Two uprights side by side carry all shelves and the head of a delivery robot. Design one of them; we need 2,000 a year.

Heights are from the top of the steel foot it stands on.
- Outer side: a bracing plate, up to 165 mm.
- Rear face: shelf pads at 217 to 302, 443 to 528 and 669 to 754 mm.
- Front face: 24 mm high tabs centred at 20, 195, 475 and 645 mm, and the head's plate from 725 mm up. The head's frame starts behind that plate at 765 mm.

All of these are steel. Keep 70 mm free between the uprights for wiring, and stay within 120 mm over both. Depth may reach 50 mm.

Each upright takes 300 N down and 108 Nm bending rearward. The shelves should not visibly lean. Indoors, with occasional spills.

The bending is front to back, so the section should be deep that way and narrow across. Standard 40 × 20 × 2 mm rectangular tube in S235 does this: 108 Nm gives about 52 MPa. Even if the full moment acted all the way up, the top would move only about 2 mm relative to the braced part.

At 20 mm wide, two tubes with 70 mm between them take up 110 mm. The flat faces suit every neighbour: pads behind, tabs in front and the bracing plate outside all lie flat for fillet welds.

The length is 757 mm. That covers the top pad, which ends near 754 mm, and leaves 8 mm below the head's frame. The tube needs no holes, so sawing to length is the only step before welding.

The model, in CadQuery:

```python
"""Spine tube."""

import cadquery as cq

DECK_Z = 297
DECK_T = 4
DECK_TOP = DECK_Z + DECK_T
TUBE_W = 20
TUBE_DEPTH = 40
TUBE_WALL = 2
TUBE_R = 3
TUBE_TOP = 1062
FOOT_T = 4
FOOT_TOP = DECK_TOP + FOOT_T
TUBE_LENGTH = TUBE_TOP - FOOT_TOP

bore = (
    cq.Workplane("XY")
    .rect(TUBE_W - 2 * TUBE_WALL, TUBE_DEPTH - 2 * TUBE_WALL)
    .extrude(TUBE_LENGTH)
    .edges("|Z")
    .fillet(TUBE_R - TUBE_WALL)
)

tube = (
    cq.Workplane("XY")
    .rect(TUBE_W, TUBE_DEPTH)
    .extrude(TUBE_LENGTH)
    .edges("|Z")
    .fillet(TUBE_R)
    .cut(bore)
)

result = tube
```
